We need the seal between a wafer pod's door and its frame. It keeps factory air off the wafers, and one scratch or hair across a sealing line must not open a path.

The door has a groove 5.2 mm wide and 3.5 mm deep. Its centreline is a rectangle of 353.4 x 295.4 mm with 7.2 mm corners. With the door pushed home, the frame's flat seat is 4.5 mm from the groove's floor. Once latched, the door may stand back by 0.5 mm, and bow a little more between its four latches.

Those latches are small: the seal may push with no more than 50 N in all. It meets clean air or nitrogen at up to 10 mbar, and water at 70 °C. It is replaced by hand, without glue. 20,000 a year.

Fifty newtons round 1.28 m is only 0.04 N/mm, far too little to squeeze solid rubber. So the seal bends instead. Two thin lips, 0.8 mm thick at the root and 0.45 mm at the tip, lean outward by 3 mm and fold down on the seat. The second lip still seals if the first is crossed by a scratch.

Free, the gasket is 6.1 mm high, so the lips bend 1.6 mm with the door home and 1.1 mm with it 0.5 mm back. That reserve is for the door's bow. I expect 25 to 36 N in all, to be tested.

The foot is 2.5 mm high. Two ribs on each flank are 5.9 mm across in the 5.2 mm groove, and their bite holds it without glue; the bottom is narrower, to start it.

It is compression moulded in FKM as a closed ring, parted at the top of the foot, clear of the lips.

The part in build123d (millimetres):

```python
"""Gasket."""

from functools import cache
from build123d import *

FACE_Y = -166
DOOR_W, DOOR_H, DOOR_R = 365, 307, 13
PLAY = 0.2
SEAT_Y = -138.5
BACK_Z = -24
GASKET_IN = 5.8
GASKET_W = 5.2
GASKET_FOOT = 1.5
GASKET_SINK = 1
LIP_LEAN = 3
SQUEEZE = 1.6
LIP_XS = (1.2, -1.5)


def door_outline(inset):
    return DOOR_W - 2 * inset, DOOR_H - 2 * inset, DOOR_R - inset


@cache
def make_gasket():
    """Two thin lips that lean outward and bend on the frame's seat, the double barrier.
    z = 0 lies 1 mm above the groove's floor, and z runs toward the seat."""
    half, top = GASKET_W / 2 + PLAY, SEAT_Y - FACE_Y + BACK_Z + SQUEEZE
    lips = [point for x in LIP_XS for point in ((x, GASKET_FOOT), (x + LIP_LEAN, top), (x + LIP_LEAN - 0.6, top), (x - 1.1, GASKET_FOOT))]
    flank = [(half - 0.6, -GASKET_SINK), (half + 0.15, 0), (half - 0.15, 0.15), (half + 0.15, 1), (half - 0.1, 1.15), (half - 0.1, GASKET_FOOT)]  # two ribs bite in the groove
    with BuildSketch() as ring:
        RectangleRounded(*door_outline(GASKET_IN))
    with BuildPart() as gasket:
        with BuildSketch(Plane.XZ), Locations((DOOR_W / 2 - GASKET_IN, 0)):
            Polygon(*flank, *lips, *[(-x, z) for x, z in flank[::-1]], align=None)
        sweep(path=ring.wire())
    return gasket.part


result = make_gasket()
```
